Job: end the housing of a prosthesis's lock cable at a clip on the outside of the arm socket, so that the shoulder harness can pull the cable out of it.

Count from the end where the housing enters. The housing is 2.8 mm in diameter and must be held against being drawn out; the 1.2 mm cable goes on through and leaves at the other end, where its direction can vary a little. The clip is 6.5 mm wide along the cable and closes round a 4 mm diameter. It must locate your part both ways.

When the harness pulls with 100 N, the housing pushes toward the cable's exit with the same force, and the clip has to take it. During fitting, the whole end is threaded through a 6 mm hole in the socket.

It is worn outdoors next to clothing and sweat. We build 300 arms a year, with one of these in each.

The force should pass by shoulders, not by grip. The housing enters a 2.9 mm bore and bottoms at 6 mm; only a 1.5 mm hole for the cable goes on. A 2.8 mm bore would be no wider than the housing, which might jam before it bottoms, so I give it 0.1 mm of clearance. Outside, a 4 mm neck lies in the clip between two collars. The first collar bears on the clip and takes the 100 N.

The neck is 6.6 mm long for the 6.5 mm clip. Its wall round the housing is 0.55 mm, so the pull stretches 6.0 mm² of brass at about 17 MPa, which is little for brass. That wall is also thin enough to crimp, which keeps the housing from drawing out. I choose C260 because it is ductile enough to take the crimp.

The collars are 5.4 mm across and pass the 6 mm hole. The length is 9 mm. The cable's exit is countersunk by 0.6 mm to spare the strands. It is drilled and turned from bar, then nickel-plated against sweat.

The model, in build123d:

```python
"""Ferrule. The housing bottoms in it from below; the anchor lies between its collars, and the lower one takes the harness's pull."""

from build123d import *

EDGE = 0.3
PLAY = 0.05
CABLE_BORE = 1.5
HOUSING_D = 2.8
FERRULE_D = 4
FERRULE_COLLAR_D = 5.4
FERRULE_COLLAR = 1.2
FERRULE_SEAT = 6
ANCHOR_W = 6.5
FERRULE_L = ANCHOR_W + 2 * FERRULE_COLLAR + 2 * PLAY


def half_section(*points):
    """The section of a round piece, from points (radius, height)."""
    with BuildSketch(Plane.XZ) as section:
        Polygon(*points, align=None)
    return section.sketch


neck, collar, seat, bore = FERRULE_D / 2, FERRULE_COLLAR_D / 2, HOUSING_D / 2 + PLAY, CABLE_BORE / 2
with BuildPart() as ferrule:
    revolve(half_section((seat, 0), (collar, 0), (collar, FERRULE_COLLAR), (neck, FERRULE_COLLAR), (neck, FERRULE_L - FERRULE_COLLAR), (collar, FERRULE_L - FERRULE_COLLAR),
                         (collar, FERRULE_L), (bore + 2 * EDGE, FERRULE_L), (bore, FERRULE_L - 2 * EDGE), (bore, FERRULE_SEAT), (seat, FERRULE_SEAT)), Axis.Z)

result = ferrule.part
```
